Two of these side plates face each other across a sliding X-ray arc and hold its rollers. Datum: arc centre, y up through the holder, z 0 on the inner face.

- Load rollers at ±19°: studs M16 × 1.5 × 18 at radius 1,487.5; eccentric collars, 20 mm, at 1,436.5. Up to 8.5 kN each.
- Side rollers, 26 mm across, at ±15°: M10 × 1 studs pointing outward from radius 1,469, z 10.2.
- Pulley bearing 47 × 14 at (0, 1,510.6); idler axles M10 at (±66.2, 1,496.1).
- Gearmotor on one plate only: (−151, 1,545.5), pilot 40, M6 at ±40, ±30.
- Hanger plate at y 1,640: M10 at x ±130, ±250; 12 mm dowels at ±190. Its disc needs x ±70 free above y 1,620.
- Guards: M8, radius 1,416, ±5°, ±17°. Roller hoods: M5, ±27 beside the outer rollers.
- Switches, on the gearmotor's plate only: M12 × 1, radius 1,421, ±11°.
- Cover: M6 at (±400, 1,470), (190, 1,570).

Sixty a year.

One flat plate can locate every roller, the pulley and the drive from a single drilling jig. I cut it by laser from 20 mm S235, which takes the full 18 mm of the M16 studs.

Both plates are drilled alike, gearmotor holes included. Turned face to face, one piece then serves both sides, and the second plate's motor and switch holes stay empty.

The side rollers point along the radius, so each stands in a slot 34 mm wide that opens through the inner edge. Its stud screws into the slot's roof. The inner edge runs at radius 1,402 mm and leaves 24 mm of steel under the eccentric collars' holes.

The pulley's bearing seat is bored after cutting. The dowel holes are reamed together with the hanger plate, because the dowels carry the arc's moment and line the plates up; the screws only clamp. A notch 160 mm wide at the top clears the hanger's disc and bolts.

The part in CadQuery (millimetres):

```python
"""Lateral cheek."""

import math
import cadquery as cq

PLATE = 20  # thickness of the cheek
PLAY = 0.03
SIDE_PLAY = 0.2
FINE_PITCH = 1  # M10 x 1 of the side rollers, and M12 x 1 of the limit switches, IEC 60947-5-2
DOWEL_PLAY = 0.02
CLEAR = {3: 3.4, 4: 4.5, 5: 5.5, 6: 6.6, 8: 9, 10: 11, 12: 13.5, 16: 17.5}
SMALL_MOTOR = dict(screws=(40, 30), size=6, pilot=40)
BEARING_GRIP = 0.02  # ball bearings are pressed into N7 seats
LATERAL_R = 1470
RACE_HIGH = 16
RACE_OUT = 95
BELT_T = 2.7
BELT_PROUD = 0.3
SENSOR_DEPTH = -49
CHEEK_IN = 98
ROLLER_D = 35
SIDE_ROLLER_D = 26
CHEEK_EDGE = -68
GUARD_SCREW_DEPTH = -54
HOOD_SCREW, TIE_DOWEL = 27, (12, 40)
PULLEY_D = 80
TOOTH_GAP = 0.3
IDLER_D = 50
IDLER_THROW = 2
BIGHT_GAP = 0.2
ROLLER_COLLAR = 20
PULLEY_BEARING = (20, 47, 14)
SPUR_MODULE = 2.5
SPUR_TEETH = 80
SPUR_PINION_TEETH = 44
SPUR_CENTRES = SPUR_MODULE * (SPUR_TEETH + SPUR_PINION_TEETH) / 2
LATERAL_BACK = 1650
LATERAL_HOLDER = dict(r=LATERAL_R, plate=LATERAL_BACK - PLATE / 2, rollers=19, side=15, switch=11, gearbox=167, ties=(-250, -130, 130, 250), dowels=190, guard=(5, 17),
                      tie=(10, 35), dowel=TIE_DOWEL, posts=[(-400, 1470), (400, 1470), (190, 1570)])
LATERAL_CHEEK = [(300, LATERAL_BACK + 6, 10), (328, 1592, 60), (455, 1505, 60), (548, 1395, 30)]  # the right half, from the back to the inner edge


def both(value, middle=0):
    return (middle - value, middle + value)


def polar(r, angle, run=0):
    """A point of an arc, or of its tangent: the angle counts from +y toward +x."""
    a = math.radians(angle)
    return (r * math.sin(a) + run * math.cos(a), r * math.cos(a) - run * math.sin(a))


def outline(points):
    """A closed wire from corners (x, y, radius)."""
    corners, ends = [cq.Vector(x, y) for x, y, _ in points], []
    for k, corner in enumerate(corners):
        r = points[k][2]
        back = (corners[k - 1] - corner).normalized()
        on = (corners[(k + 1) % len(corners)] - corner).normalized()
        half = back.getAngle(on) / 2
        run = r / math.tan(half)
        ends.append((corner + back * run, corner + (back + on).normalized() * (r / math.sin(half) - r), corner + on * run))
    start, middle, end = ends[0]
    wire = cq.Workplane("XY").moveTo(start.x, start.y).threePointArc(middle.toTuple(), end.toTuple())
    for start, middle, end in ends[1:]:
        wire = wire.lineTo(start.x, start.y).threePointArc(middle.toTuple(), end.toTuple())
    return wire.close()


def oblong(xs, ys, r):
    return [(xs[0], ys[0], r), (xs[1], ys[0], r), (xs[1], ys[1], r), (xs[0], ys[1], r)]


def hollow_edge(r, angle, run, corner):
    """The inner edge of a holder, from right to left: an arc about the isocentre with a straight at each end."""
    x, y = polar(r, angle, run)
    return [(x, y, corner), (0, r / math.cos(math.radians(angle)), r), (-x, y, corner)]


def holder_outline(back, r, angle, run, corner):
    return [*back, *hollow_edge(r, angle, run, corner)]


def over_the_back(right):
    return [*((-x, y, radius) for x, y, radius in reversed(right)), *right]


ROLLER_DEPTHS = (ROLLER_D / 2 + PLAY, -RACE_HIGH - ROLLER_D / 2 - PLAY)
NOTCH_ROOF = -1


def load_roller_spots(holder, inner):
    return [polar(holder["r"] + ROLLER_DEPTHS[inner], angle) for angle in both(holder["rollers"])]


def side_roller_thread(holder):
    """The tapped blind hole of a side roller, with the tap drill's hole and point under it."""
    size, deep = 10, 21
    drill = size - FINE_PITCH
    roof = holder["r"] + NOTCH_ROOF
    bottom = roof + deep + 3 * FINE_PITCH
    return (
        cq.Workplane("XY", origin=(0, 0, RACE_OUT + SIDE_ROLLER_D / 2 + SIDE_PLAY - CHEEK_IN))
        .polyline([(0, roof), (size / 2, roof), (size / 2, roof + deep), (drill / 2, roof + deep), (drill / 2, bottom), (0, bottom + 0.3 * drill)])
        .close()
        .revolve(360, (0, 0), (0, 1))
    )


def holder_switches(holder):
    return [polar(holder["r"] + SENSOR_DEPTH, angle) for angle in both(holder["switch"])]


def pulley_centre(holder):
    return (0, holder["r"] + BELT_PROUD + TOOTH_GAP + PULLEY_D / 2)


def idler_axles(holder):
    """Each idler rides on the belt's back, one belt away from the pulley."""
    a, b = holder["r"] + BELT_PROUD + TOOTH_GAP + IDLER_D / 2, pulley_centre(holder)[1]
    apart = (PULLEY_D + IDLER_D) / 2 + BELT_T + 2 * BIGHT_GAP
    turn = math.degrees(math.acos((a * a + b * b - apart * apart) / (2 * a * b)))
    return [polar(a + IDLER_THROW, angle) for angle in both(turn)]


def pulley_seat(holder):
    """The pulley bearing's seat with its lead-in, and the smaller bore above it."""
    seat, bore, lead = (PULLEY_BEARING[1] - BEARING_GRIP) / 2, (PULLEY_BEARING[1] - 9) / 2, 0.5
    deep = PULLEY_BEARING[2]
    return (
        cq.Workplane("XZ", origin=(*pulley_centre(holder), 0))
        .polyline([(0, 0), (seat + lead, 0), (seat, lead), (seat, deep), (bore, deep), (bore, PLATE), (0, PLATE)])
        .close()
        .revolve(360, (0, 0), (0, 1))
    )


def spur_centre(holder):
    x, y = pulley_centre(holder)
    turn = math.radians(holder["gearbox"])
    return (x + SPUR_CENTRES * math.cos(turn), y + SPUR_CENTRES * math.sin(turn))


def gearbox_screws(holder, motor):
    x, y = spur_centre(holder)
    return [(px, py) for px in both(motor["screws"][0], x) for py in both(motor["screws"][1], y)]


def tie_spots(holder):
    return [(x, holder["plate"]) for x in holder["ties"]]


def dowel_spots(holder):
    """The dowels carry the arc's moment from cheek to plate, and line the cheeks up; the screws hold them together against the side rollers."""
    return [(x, holder["plate"]) for x in both(holder["dowels"])]


def guard_screws(holder):
    return [polar(holder["r"] + GUARD_SCREW_DEPTH, side * angle) for angle in holder["guard"] for side in (-1, 1)]


def hood_screws(holder):
    return [polar(holder["r"] + ROLLER_DEPTHS[0], angle, run) for angle in both(holder["rollers"]) for run in both(HOOD_SCREW)]


def cheek(holder, points):
    body = outline(points).extrude(PLATE)
    notch = outline(oblong(both(SIDE_ROLLER_D / 2 + 4), (holder["r"] - 90, holder["r"] + NOTCH_ROOF), 3)).extrude(PLATE)
    thread = side_roller_thread(holder)
    for angle in both(holder["side"]):
        body = body.cut(notch.rotate((0, 0, 0), (0, 0, 1), -angle))
        body = body.cut(thread.rotate((0, 0, 0), (0, 0, 1), -angle))
    body = body.cut(pulley_seat(holder))
    motor = SMALL_MOTOR
    return (
        body.faces(">Z").workplane(origin=(0, 0, PLATE))
        .pushPoints(load_roller_spots(holder, False)).hole(16)
        .pushPoints(load_roller_spots(holder, True)).hole(ROLLER_COLLAR)
        .pushPoints(idler_axles(holder)).cskHole(CLEAR[10], 2 * 1.12 * 10, 90)  # for ISO 10642 heads
        .pushPoints(guard_screws(holder)).hole(8)
        .pushPoints(hood_screws(holder)).hole(5)
        .pushPoints(holder_switches(holder)).hole(12)
        .pushPoints([spur_centre(holder)]).hole(motor["pilot"] + 0.4)
        .pushPoints(gearbox_screws(holder, motor)).cskHole(CLEAR[motor["size"]], 2 * 1.12 * motor["size"], 90)
        .pushPoints(tie_spots(holder)).hole(CLEAR[holder["tie"][0]])
        .pushPoints(dowel_spots(holder)).hole(holder["dowel"][0] + DOWEL_PLAY)
        .pushPoints(holder["posts"]).hole(6)
    )


part = cheek(LATERAL_HOLDER, holder_outline(over_the_back(LATERAL_CHEEK), LATERAL_R + CHEEK_EDGE, 20.5, 36, 12))
part = part.cut(outline(oblong(both(80), (LATERAL_BACK - 33, LATERAL_BACK + 20), 4)).extrude(PLATE))  # round the hanger's disc and bolts

result = part
```
